- Closes the open side of a small worm gearbox that rides on a wheel axle, and carries one of its two axle bushes.
- Datum: axle centre; x along the carriage, z up, mm.
- Gearbox face: x -19.4 to 23.6, z -16 to 50; its pocket spans x ±16 and reaches up to z 39.
- M3 threads in the face at (-7, 45.5), (18, 45.5) and (19.5, -10).
- Bush 12 x 14 x 7 with a 1 mm flange, which lies on the cover's inner face and guides the worm wheel sideways.
- Bush load about 200 N at peak torque.
- A boss hangs from the carriage's deck into the upper left corner: it reaches down to z 45 and right to x -12.5.
- Greased inside, dusty outside.
- 1,500 a year.

The bush is 7 mm long including its flange, so a 6 mm plate is as thick as its sleeve is long and ends flush with it outside. At 200 N the bush sees 200 / (12 × 7) = 2.4 MPa, and an aluminium plate is ample.

I laser-cut the blank to the gearbox's outline, 43 x 66 mm. Afterwards the 14 mm bush seat is reamed, because a laser edge is too rough and tapered for a press fit, and the three screw holes are countersunk. The seat's inner edge has a 1.2 mm x 45° chamfer, because on a sharp edge the radius under the bush's flange, up to 1 mm, would hold the flange off the cover by as much; the 4.8 mm of seat that remains sees 200 / (14 × 4.8) = 3.0 MPa, which is still little for aluminium. The upper left corner is cut away beyond x -12 and above z 44, which clears the deck's boss by 0.5 mm at the side and 1 mm below. Three countersunk M3 screws hold the cover, with their heads flush.

The part in build123d (millimetres):

```python
"""Side cover. x is from the axle's centre, y from the worm's middle plane, z from the ground, 25 below the axle's centre."""

from functools import cache
from build123d import *

UP = (0, 0, 1)
FRONT = (0, 1, 0)
BACK = (0, -1, 0)
CLEARANCE_HOLE = {3: 3.4, 4: 4.5, 5: 5.5, 6: 6.6, 8: 8.5}
COUNTERSINK = {3: 6.8, 4: 9, 5: 11.2}  # for ISO 10642 heads
WHEEL_D = 50
AXLE_Z = WHEEL_D / 2
DECK_Z = 80
DECK_T = 4
BOX_LEFT, BOX_RIGHT, BOX_HALF, BOX_ROOM, BOX_BOTTOM = -19.4, 23.6, 21, 15, 9  # x from the axle, y from the worm's middle plane, z from the ground
CEILING_Z, DECK_BOSS = DECK_Z - DECK_T, 6
BOX_TOP = CEILING_Z - 1
BOX_STEP = (-9, CEILING_Z - DECK_BOSS - 1)
SIDE_COVER_SCREWS = [(-7, 70.5), (18, 70.5), (19.5, 15)]  # from the axle, and height
SIDE_COVER_NOTCH = (-12, BOX_STEP[1])  # clears the boss of the deck's front dowel


def at(point, up=UP, x=None):
    """A place whose z axis points along up."""
    return Location(Plane(origin=point, z_dir=up, x_dir=x))


def outline(points, radius=0):
    """A sketch through corner points; a third number rounds that corner."""
    with BuildSketch() as sketch:
        with BuildLine():
            Polyline(*[p[:2] for p in points], close=True)
        make_face()
        for p in points:
            if r := p[2] if len(p) > 2 else radius:
                fillet(sketch.vertices().sort_by_distance((*p[:2], 0))[0], r)
    return sketch.sketch


def between(x, y, radius=0):
    return outline([(x[0], y[0]), (x[1], y[0]), (x[1], y[1]), (x[0], y[1])], radius)


def along_y(sketch, y0, y1, mode=Mode.ADD):
    """Extrudes a sketch drawn in x and z."""
    extrude(Plane.XZ.offset(-y0) * sketch, y1 - y0, dir=FRONT, mode=mode)


def turned(profile, mode=Mode.ADD):
    """Revolves (radius, z) points about z."""
    revolve(Plane.XZ * outline(profile), Axis.Z, mode=mode)


@cache
def hole_tool(profile):
    with BuildPart() as tool:
        turned([(0, 0), *profile, (0, profile[-1][1])] if profile[-1][0] else [(0, 0), *profile])
    return tool.part


def sink(points, out, profile):
    with Locations(*[at(p, out) for p in points]):
        add(hole_tool(tuple(profile)), mode=Mode.SUBTRACT)


def bored(points, out, d, depth, lead=0):
    """Holes with a flat end; out is the way that their mouths face."""
    sink(points, out, ([(d / 2 + lead, 0), (d / 2, -lead)] if lead else [(d / 2, 0)]) + [(d / 2, -depth)])


def countersunk(points, out, size, depth):
    head, hole = COUNTERSINK[size] / 2, CLEARANCE_HOLE[size] / 2
    sink(points, out, [(head, 0), (hole, hole - head), (hole, -depth)])


def box_outline():
    return between((BOX_LEFT, BOX_RIGHT), (BOX_BOTTOM, BOX_TOP))


with BuildPart() as cover:
    along_y(box_outline(), BOX_ROOM, BOX_HALF)
    along_y(between((BOX_LEFT - 5, SIDE_COVER_NOTCH[0]), (SIDE_COVER_NOTCH[1], BOX_TOP + 5), 1), BOX_ROOM, BOX_HALF, Mode.SUBTRACT)
    bored([(0, BOX_ROOM, AXLE_Z)], BACK, 14, BOX_HALF - BOX_ROOM, 1.2)  # flanged bush 12 x 14; the chamfer clears the radius under its flange
    countersunk([(x, BOX_HALF, z) for x, z in SIDE_COVER_SCREWS], FRONT, 3, BOX_HALF - BOX_ROOM)

result = cover.part
```
